The wrist edge of our neoprene hand wrap needs a finish so the cut foam doesn't fray or stretch out when the glove is pulled on. The wrap is 3 mm thick. Laid flat, with x toward the fingers and y toward the little finger, its edge runs through (-31, 42), (-25.5, 22), (-24, 10), (-24, -10), (-27, -23), (-30.5, -31), (-34.5, -38.5), (-39, -46), (-46, -55), (-58, -73) and (-76, -100). It then curves round the wrist with the cloth. The cloth bends away from its outer face in five places, each starting on a line through a point of the flat wrap, square to a heading measured from x toward y. Toward the thumb the points are (52, -21.5), (0, -31) and (36, -93), the headings -95, -108 and -119 degrees, the bends 16, 62 and 108 degrees and the inside radii 7, 25 and 11 mm. Toward the little finger the points are (44, 18.5) and (42, 42), the headings 90 and 106 degrees, the bends 12 and 76 degrees and the inside radii 5 and 11 mm.

A stiff plate 30 mm wide, centred on y = 0, sits on the outer face and reaches back to x = -23.5. Its underside is relieved by 0.5 mm behind x = -16.5. Your piece has to pass under that relief. It lies near skin and sweat. We need 30,000 a year.

The edge must stay elastic, because the wrap stretches as it goes on, so this is a tape cut from elastic fabric. It lies on the outer face only, which puts no tape against the skin. But tape alone would leave the whole 3 mm of the cut face bare, and the foam could fray there. So I sew it on with an overlock 4 mm wide, through tape and wrap and over the cut edge along the full length of the tape. That seam stretches with the wrap, puts only thread against the skin, and sinks into the foam under the plate. It has to be sewn before the plate goes on.

The plate sets the section. There is 0.5 mm of height under its relief, so the tape is 0.5 mm thick. At the middle, the edge is at x = -24 and the relief ends at -16.5, which leaves 7.5 mm. The tape is 7 mm wide and stops 0.5 mm short of the step.

The edge swings back by more than 50 mm toward the thumb side. A straight tape would have to be pulled round that curve and could pucker. I cut the piece on a steel-rule die to the curve itself, about 158 mm along its outer edge, with the inner edge running parallel. The stock is a warp-knitted elastane fabric, 0.5 mm thick, that stretches both ways. Ready-made elastic tape won't do: the curved cut would sever its elastic threads and take off its finished edges, and it would fray. It then lies flat on the flat wrap for sewing and bends round the wrist together with it.

The model, in CadQuery:

```python
"""Wrist binding."""

import math
import cadquery as cq

FAR = 400


class Bend:
    def __init__(self, x, y, heading, angle, radius, reach=FAR, then=()):
        self.x, self.y, self.heading = x, y, heading
        self.angle, self.radius = angle, radius
        self.reach, self.then = reach, then


WRAP_T = 3
BINDING_T = 0.5
INDEX_SIDE, THUMB_SIDE, THUMB_PALM = Bend(52, -21.5, -95, 16, 7), Bend(0, -31, -108, 62, 25), Bend(36, -93, -119, 108, 11)
LITTLE_SIDE, HAND_EDGE = Bend(44, 18.5, 90, 12, 5), Bend(42, 42, 106, 76, 11)
WRIST_EDGE = [(-33.5, 50), (-31, 42), (-25.5, 22), (-24, 10), (-24, -10), (-27, -23), (-30.5, -31), (-34.5, -38.5), (-39, -46), (-46, -55), (-58, -73), (-76, -100)]
BINDING_W = 7  # the overlock over the cut edge, which isn't drawn, takes 4 of it


def allowance(bend, thickness):
    return math.radians(abs(bend.angle)) * (bend.radius + thickness / 2)


def start(bend):
    return cq.Location((bend.x, bend.y, 0), (0, 0, 1), bend.heading)


def swing(bend, thickness, part=1):
    """Carries the flat beyond a bend, or part of the way through it, to where it lies as worn."""
    centre = -bend.radius - thickness if bend.angle > 0 else bend.radius
    turn = cq.Location((0, 0, centre), (0, 1, 0), bend.angle * part) * cq.Location((-allowance(bend, thickness) * part, 0, -centre))
    return start(bend) * turn * start(bend).inverse


def pattern(outline):
    """The flat pattern as a face."""
    return cq.Face.makeFromWires(cq.Wire.makePolygon([cq.Vector(*corner) for corner in outline], close=True))


def drape(flat, thickness, bends, layer, at=cq.Location()):
    """The flats and curves of a pattern, as a layer on cloth of that thickness."""
    def zone(bend, begin):
        corners = [(begin, -bend.reach), (FAR, -bend.reach), (FAR, bend.reach), (begin, bend.reach)]
        return pattern(corners).moved(start(bend))

    solids = []
    for bend in bends:
        width, sections = allowance(bend, thickness), []
        steps = round(max(3, abs(bend.angle) / 11, width / 2.5))
        for k in range(steps + 1):
            x = width * k / steps
            ruling = cq.Edge.makeLine(cq.Vector(x, -bend.reach, 0), cq.Vector(x, bend.reach, 0)).moved(start(bend))
            along = ruling.tangentAt(0)
            ends = sorted((v.Center() for v in flat.intersect(ruling).Vertices()), key=lambda p: p.dot(along))
            up = cq.Vector(0, 0, layer)
            corners = [ends[0], ends[-1], ends[-1] + up, ends[0] + up]
            sections.append(cq.Wire.makePolygon(corners, close=True).moved(at * swing(bend, thickness, k / steps)))
        beyond = flat.intersect(zone(bend, width))
        solids += [cq.Solid.makeLoft(sections), *drape(beyond, thickness, bend.then, layer, at * swing(bend, thickness))]
        flat = flat.cut(zone(bend, 0))
    return solids + [cq.Solid.extrudeLinear(face, cq.Vector(0, 0, layer)).moved(at) for face in flat.Faces()]


THUMB_SIDE.then = (THUMB_PALM,)


def inset(edge, distance):
    """The line that runs at a distance inside an edge."""
    ways = [(cq.Vector(*edge[min(k + 1, len(edge) - 1)]) - cq.Vector(*edge[max(k - 1, 0)])).normalized() for k in range(len(edge))]
    return [(x - way.y * distance, y + way.x * distance) for (x, y), way in zip(edge, ways)]


BOUND_EDGE = WRIST_EDGE[1:]
BINDING = [*BOUND_EDGE, *inset(BOUND_EDGE, BINDING_W)[::-1]]
INDEX_SIDE.then = (THUMB_SIDE,)
LITTLE_SIDE.then = (HAND_EDGE,)

solids = drape(pattern(BINDING), WRAP_T, (INDEX_SIDE, LITTLE_SIDE), BINDING_T)

result = cq.Workplane(obj=solids[0].fuse(*solids[1:]).clean())
```
